Behind a robot's right upper arm runs a metal plate that carries the whole limb; this part covers it and the back of the shoulder. Measured from the shoulder's centre, the plate's rear face is 35 mm back, with M2.5 threads 9.5 mm to each side, 31 and 100 mm down. The arm swings sideways through 90 degrees about the fore-and-aft axis, round a fixed shoulder cap of 34 mm radius that ends 28.5 mm back. The drive inside the arm, with its holder, is 43 mm wide. A front cover meets this part in the plane through the shoulder's centre and has 1.7 mm pilots for thread-forming screws: 20 mm to each side at 58 mm down, and 29 mm to each side at 125 mm down. From 136 mm down a separate rim carries on the shape. It bears no load but handling; 20 a year.

This cover goes on first and holds the front one, so it has two sets of screws. Four M2.5 screws fix it to the plate through 8 mm bosses that stand on the plate's rear face. Four 2.2 mm screws then draw the front cover back against it. All their heads lie in wells in the back, and the front stays clean.

The top is a round end of 34 mm radius, like the cap, so the outlines match at every angle of the swing. It begins 29.5 mm back, which leaves a running gap of 1 mm to the cap. Below, the sleeve widens to about 72 mm and goes round the drive.

At the seam the edge stands back by 0.4 mm and only the bosses touch, so small errors of print and paint don't hold the halves apart. At 20 a year, sintered PA12 is the choice, 2 mm thick and painted.

The part in FreeCAD (millimetres):

```python
"""Upper arm rear right."""

import math

import FreeCAD as App
import Part
from FreeCAD import Vector

BACK = Vector(0, 1, 0)
FRONT = Vector(0, -1, 0)
CLEAR = {2.5: 2.8}
FAR = 400  # longer than any cut
ARM_WALL = 2
SEAM = 0.4
# thread-forming screw, and the boss that takes it
FINE_HEAD = 4.2
FINE_CLEAR = 2.6
FINE_FLOOR = 3
FINE_BOSS = 7.6
CAP_R = 34
CAP_Y = (-41, 44)
CAP_PART_Y = 28.5
CAP_EDGE = 18
UPPER_ARM_ROWS = [
    (-149, 29, -24, 29, 2.1), (-144, 32, -24, 35, 2.2), (-136, 35, -24, 42, 2.4), (-125, 36, -24, 43, 2.5),
    (-100, 35, -26.5, 43, 2.6), (-70, 31, -29.5, 42.5, 2.6), (-40, 27, -30, 42, 2.8), (-14, 26, -30, 42, 2.8)]
UPPER_ARM_RIM_Z = -136
UPPER_ARM_POSTS = [(s * x, z) for s in (-1, 1) for x, z in ((20, -58), (29, -125))]
SHOULDER_DRIVE_LONG = 60
ARM_PLATE_Y = SHOULDER_DRIVE_LONG / 2
ARM_PLATE_SCREWS = [(s * 9.5, z) for s in (-1, 1) for z in (-31, -100)]
THIN = 2
PLATE_T = 5


def around(radius, count, start=0.0):
    return [(radius * math.cos(a), radius * math.sin(a))
            for a in (math.radians(start + 360 * k / count) for k in range(count))]


def peg(start, way, d, long):
    return Part.makeCylinder(d / 2, long, Vector(*start), way)


def even(rows, count):
    """Rows at even steps, on curves that pass through the given ones and never overshoot them."""
    steps = [math.hypot(b[0] - a[0], max(abs(v - u) for u, v in zip(a[1:], b[1:]))) for a, b in zip(rows, rows[1:])]
    rates = [[(v - u) / h for u, v in zip(a, b)] for a, b, h in zip(rows, rows[1:], steps)]
    slopes = [
        rates[0],
        *([2 * p * q / (p + q) if p * q > 0 else 0 for p, q in zip(a, b)] for a, b in zip(rates, rates[1:])),
        rates[-1]]
    out = []
    for i in range(count):
        s, k = i * sum(steps) / (count - 1), 0
        while k < len(steps) - 1 and s > steps[k]:
            s, k = s - steps[k], k + 1
        t, h = s / steps[k], steps[k]
        out.append([
            (1 + 2 * t) * (1 - t) ** 2 * a + t * (1 - t) ** 2 * h * p + t * t * (3 - 2 * t) * b + t * t * (t - 1) * h * q
            for a, b, p, q in zip(rows[k], rows[k + 1], slopes[k], slopes[k + 1])])
    return out


def slope_at(rows, k, column):
    a, b = rows[max(k - 1, 0)], rows[min(k + 1, len(rows) - 1)]
    return (b[column] - a[column]) / (b[0] - a[0])


def ring_through(points):
    curve = Part.BSplineCurve()
    curve.interpolate(Points=points, PeriodicFlag=True, Parameters=[float(k) for k in range(len(points) + 1)])
    return Part.Wire([curve.toShape()])


def oval(z, half, front, back, full):
    """One level section of a cover."""
    points = []
    for c, s in around(1, 24, 90):
        r = (abs(c) ** full + abs(s) ** full) ** (-1 / full)
        points.append(Vector(half * r * c, (front + back) / 2 + (back - front) / 2 * r * s, z))
    return ring_through(points)


def skin(rows, wall=0.0, low=-1.0, top=-1.0, count=16):
    """A smooth body through rows. With wall, the room inside it, which ends low and top short of its ends (past them, if negative)."""
    rows = even(rows, count)
    if wall:
        rows = [
            [r[0], *(r[i] + way * wall * math.hypot(1, slope_at(rows, k, i)) for i, way in ((1, -1), (2, 1), (3, -1))), r[4]]
            for k, r in enumerate(rows)]
        first, last = rows[0][0] + low, rows[-1][0] - top
        rows = [rows[0], *(r for r in rows[1:-1] if first + 0.5 < r[0] < last - 0.5), rows[-1]]
        rows[0][0], rows[-1][0] = first, last
    return Part.makeLoft([oval(*r) for r in rows], True, False, False, 8)


def posts(spots, boss):
    """Bosses for the screws that draw two half covers together from behind."""
    return [peg((x, -FAR, z), BACK, boss, 2 * FAR) for x, z in spots]


def sunk_holes(spots, y, clear, head, floor, play=0.6):
    """Screw holes along y whose heads lie in a well, floor behind y."""
    return [tool for x, z in spots for tool in (
        peg((x, y - 0.1, z), BACK, clear, floor + 1),
        peg((x, y + floor, z), BACK, head + play, FAR))]


def shoulder_ball(wall=0):
    front, back = CAP_Y
    ball = peg((0, front + wall, 0), BACK, 2 * (CAP_R - wall), back - front - 2 * wall)
    return ball.makeFillet(CAP_EDGE - wall, [e for e in ball.Edges if isinstance(e.Curve, Part.Circle)])


def upper_arm_shell():
    """The whole sleeve, front and rear, with the round end that covers the back of the shoulder."""
    room = skin(UPPER_ARM_ROWS, ARM_WALL).fuse(shoulder_ball(ARM_WALL))
    room = room.cut(posts(UPPER_ARM_POSTS, FINE_BOSS) + [
        peg((x, ARM_PLATE_Y + PLATE_T, z), BACK, 8, FAR) for x, z in ARM_PLATE_SCREWS])
    shell = skin(UPPER_ARM_ROWS).fuse(shoulder_ball())
    shell = shell.cut(room)
    return shell.cut(peg((0, CAP_PART_Y + 1, 0), FRONT, 2 * (CAP_R + 1), FAR))


def make_upper_arm_rear_left():
    cover = upper_arm_shell().common(
        Part.makeBox(2 * FAR, FAR, FAR, Vector(-FAR, SEAM, UPPER_ARM_RIM_Z)))
    # Only the bosses reach across the seam.
    cover = cover.fuse([peg((x, 0, z), BACK, FINE_BOSS - 1, 1) for x, z in UPPER_ARM_POSTS])
    cover = cover.cut(sunk_holes(UPPER_ARM_POSTS, 0, FINE_CLEAR, FINE_HEAD, FINE_FLOOR))
    return cover.cut(sunk_holes(ARM_PLATE_SCREWS, ARM_PLATE_Y + PLATE_T, CLEAR[2.5], 4.7, THIN))


left = make_upper_arm_rear_left()
right = left.mirror(Vector(0, 0, 0), Vector(1, 0, 0))

result = right
Part.show(result)
```
